- Stops a lead screw from running out of its nut while a lifter's drive lies on the bench. It carries no load in service.
- Screw: rolled thread, 5.6 mm nominal and up to 0.13 mm under. The collar must grip it without marking a fixed place, and come off again.
- Datum: the end of the screw's tail. The encoder's cover lies 14.3 mm from it in the highest position, and has a 9.6 mm hole round the screw.
- The collar must be too large for that hole and must stay at least 0.5 mm clear of the cover. It starts 5.5 mm from the datum.
- It moves with the screw and does not turn.
- Dry air, about 40 °C. Yearly need: 400.

A split clamp collar suits a thread that varies in size and has no flat. It is turned from 6061-T6, reamed to 5.6 mm, cross-drilled and slit.

At 18 mm across it cannot enter the 9.6 mm hole. It is 8 mm wide, so its face ends 13.5 mm from the screw's tail and keeps 0.8 mm to the cover in the highest position.

The 1 mm slit runs on past the bore and leaves a hinge 3 mm thick. Without that extension, the stiff ring behind the bore would resist closing by the 0.13 mm that a small screw needs.

One M2.5 screw stands 6 mm off the axis, which leaves about 1.7 mm of metal between its clearance hole and the bore. Its head sits in a counterbore. Rim and bore have 0.3 mm chamfers.

CAD program (FreeCAD, mm):

```python
"""Collar. Keeps the screw in its nut while the drive is off the body. In use it stays 0.8 or more clear of the encoder's cover.
z = 0 is the face toward the screw's tail, 5.5 from the tail's end; +z points to the cover."""

import FreeCAD as App
import Part
from FreeCAD import Vector

EDGE = 0.3
CLEAR = {2: 2.4, 2.5: 2.9, 3: 3.4, 4: 4.5}  # clearance holes
SCREW_D = 5.6
COLLAR_D = 18
COLLAR_WIDE = 8
COLLAR_SLIT = 1
COLLAR_SCREW_X = 6
COLLAR_SEAT = 2.5
COLLAR_HINGE = 3                            # the slit runs on past the bore, so that the collar closes on a rolled screw
COLLAR_SINK_D = 5

collar = Part.makeCylinder(COLLAR_D / 2, COLLAR_WIDE)
collar = collar.cut(Part.makeCylinder(SCREW_D / 2, COLLAR_WIDE + 2, Vector(0, 0, -1)))
collar = collar.makeChamfer(EDGE, [e for e in collar.Edges if isinstance(e.Curve, Part.Circle)])

slit = Part.makeBox(COLLAR_D, COLLAR_SLIT, 3 * COLLAR_WIDE,
                    Vector(-COLLAR_D / 2 - COLLAR_HINGE, -COLLAR_SLIT / 2, -1.5 * COLLAR_WIDE))
collar = collar.cut(slit)

screw = Vector(-COLLAR_SCREW_X, 0, COLLAR_WIDE / 2)
collar = collar.cut(Part.makeCylinder(2.5 / 2, COLLAR_D, screw, Vector(0, -1, 0)))
collar = collar.cut(Part.makeCylinder(CLEAR[2.5] / 2, COLLAR_D, screw, Vector(0, 1, 0)))
collar = collar.cut(Part.makeCylinder(COLLAR_SINK_D / 2, COLLAR_D, screw + Vector(0, COLLAR_SEAT, 0), Vector(0, 1, 0)))

result = collar.removeSplitter()
Part.show(result)
```
